Two rollers pass a gripper piston's force into the forks of two swinging jaws. Each gripper needs two, so 3,000 are wanted a year.

Distances are from the middle of the rod, along the cross pin:

- The pin is 4 mm in diameter, hardened, and ends at 6.7 mm.
- The rod's flat face is at 2.5 mm and the housing's cheek at 7.0 mm. These two must keep the roller on the pin.
- The roller runs in a slot in a hardened steel fork, cut to suit it. The fork is 9.5 mm high and must keep at least 1.5 mm of steel above and below the slot.
- Load is 172 N in normal work and 344 N if one jaw is blocked.
- The roller rocks and shifts about 0.3 mm in the slot, up to 180 cycles a minute, in grease.

Contact pressure against the fork decides the diameter. A 6 mm roller leaves about 1.7 mm of fork on each side and nearly 1 mm of wall around the pin.

It is 4.2 mm wide in a 4.5 mm gap, so it floats by 0.3 mm and cannot leave the pin. Edge breaks of only 0.2 mm keep 3.8 mm of bearing width. At 172 N that gives about 745 MPa on the fork, and at 344 N about 1,050 MPa. Hence bearing steel, turned, hardened, and ground inside and out.

The bore is 4.04 mm, which leaves 0.04 mm for grease. Pressure on the pin is 172 / (4 x 3.8) = 11 MPa, low enough for a plain greased bearing, so needles or a bush are not needed.

The part in OpenSCAD (millimetres):

```openscad
/*
Centre roller 25.

Its axis is Z, along the cross pin. The end face toward the cheek is on z = 0, which is 6.85 mm from the middle of the rod
when the float is shared equally.
*/

$fn = 96;

EDGE_BREAK = 0.2;  // on small bearing faces, which a lead-in would shorten too much
PIN_RUN = 0.04;
ROLLER_FLOAT = 0.3;  // end play between tongue and cheek

// Body
slot_w = 14;

// Rod and piston
tongue_t = 5;
pin_d = 4;  // centre pin and its two rollers
roller_d = 6;

// Worked out
roller_w = (slot_w - tongue_t) / 2 - ROLLER_FLOAT;

module ring(r_in, r_out, h, c) {
    rotate_extrude()
        polygon([
            [r_in + c, 0],
            [r_out - c, 0],
            [r_out, c],
            [r_out, h - c],
            [r_out - c, h],
            [r_in + c, h],
            [r_in, h - c],
            [r_in, c]
        ]);
}

ring((pin_d + PIN_RUN) / 2, roller_d / 2, roller_w, EDGE_BREAK);
```
